- Rim for a 260 × 70 mm solid tyre on a slow delivery vehicle. In two of the four wheels it also houses a hub motor. Sizes count from its middle plane.
- The tyre is stretched on and bonded. It needs a 212 mm seat out to ±26 mm, a 45 degree rise to 218 mm at ±29, and 218 mm from there to ±33.
- A cover closes each side. It bears at ±22 mm, is 164 mm across, and has a 139.92 mm spigot that reaches in to ±19. Six M5 × 16 screws on a 152 mm circle pass through its 5 mm flange. The covers carry the wheel's bearings, so both spigots must run true to each other.
- The motor's magnet ring, 139.92 mm outside and 37.4 long, is bonded in between the spigots.
- Load: 407 N at rest, 2.85 kN in shocks, and 45 N m of braking.
- Wet roads; 400 a year.

Two rings have to be joined: a tyre barrel of 212 mm and a motor can with a 140 mm bore. From solid bar most of the metal would become chips, and 400 a year hardly pays for a die. So it is sand cast in A356, then turned where it mates.

A 6 mm web in the middle plane joins the rings, and both faces are alike. It is lightly loaded: 2.85 kN over π × 83 × 6 mm² is about 2 MPa. The open dishes on both sides are left as cast. Their walls slope by 3 to 4 degrees so that the pattern draws, and 4 mm fillets round the web's roots.

The can is 12 mm thick at its faces, since an M5 thread on the 152 mm circle then has 3.5 mm of metal on each side. The threads are 14 mm deep for the 11 mm that the screws reach. The 140 mm bore runs straight through, so one diameter centres both spigots and the magnet ring.

The part in OpenSCAD (millimetres):

```openscad
// Rim.

$fn = 96;
RIM_FN = 240;
FILLET_STEPS = 8;
eps = 0.01;

LEAD_IN = 0.5;
RIM_SEAT_R = 106;
RIM_LIP_R = 109;
RIM_HALF_W = 33;
RIM_LIP_W = 4;
DISH_R = 102;
DISH_ROOT_R = 100;
WEB_HALF_T = 3;
CAN_R = 82;
CAN_ROOT_R = 83;
CAN_BORE_R = 70;
CAN_HALF_W = 22;
COVER_PCD = 152;
COVER_SCREW_COUNT = 6;
COVER_TAP_D = 5;
RIM_TAP_DEPTH = 14;

RIM_DISH = [
    [DISH_R, RIM_HALF_W],
    [DISH_ROOT_R, WEB_HALF_T],
    [CAN_ROOT_R, WEB_HALF_T],
    [CAN_R, CAN_HALF_W]
];
RIM_FILLET = 4;

function unit(v) = v / norm(v);

// The arc that rounds corner c, from the side towards p to the side towards q.
function fillet(p, c, q, r) =
    let (
        u = unit(p - c),
        v = unit(q - c),
        half_angle = acos(u * v) / 2,
        centre = c + unit(u + v) * r / sin(half_angle),
        first = c + u * r / tan(half_angle) - centre,
        start = atan2(first.y, first.x),
        sweep = -sign(cross(u, v)) * (180 - 2 * half_angle)
    )
    [for (i = [0:FILLET_STEPS])
        let (a = start + sweep * i / FILLET_STEPS)
        centre + r * [cos(a), sin(a)]];

// The section of a round piece: corners as [radius, height], the same on both faces.
module half_section(half) {
    polygon(concat(
        half,
        [for (i = [len(half) - 1:-1:0]) [half[i].x, -half[i].y]]
    ));
}

module on_circle(pcd, count, start = 0) {
    for (k = [0:count - 1])
        rotate([0, 0, start + 360 * k / count])
            translate([pcd / 2, 0, 0])
                children();
}

module cover_taps() {
    on_circle(COVER_PCD, COVER_SCREW_COUNT)
        translate([0, 0, CAN_HALF_W - RIM_TAP_DEPTH])
            cylinder(d = COVER_TAP_D, h = RIM_TAP_DEPTH + eps, $fn = 48);
}

// Tyre barrel and motor can, joined by a web; the same on both faces.
module rim() {
    lip = RIM_HALF_W - RIM_LIP_W;
    half = concat(
        [
            [RIM_SEAT_R, lip - (RIM_LIP_R - RIM_SEAT_R)],
            [RIM_LIP_R, lip],
            [RIM_LIP_R, RIM_HALF_W],
            RIM_DISH[0]
        ],
        fillet(RIM_DISH[0], RIM_DISH[1], RIM_DISH[2], RIM_FILLET),
        fillet(RIM_DISH[1], RIM_DISH[2], RIM_DISH[3], RIM_FILLET),
        [
            RIM_DISH[3],
            [CAN_BORE_R + LEAD_IN, CAN_HALF_W],
            [CAN_BORE_R, CAN_HALF_W - LEAD_IN]
        ]
    );

    difference() {
        rotate_extrude($fn = RIM_FN)
            half_section(half);
        cover_taps();
        mirror([0, 0, 1])
            cover_taps();
    }
}

rim();
```
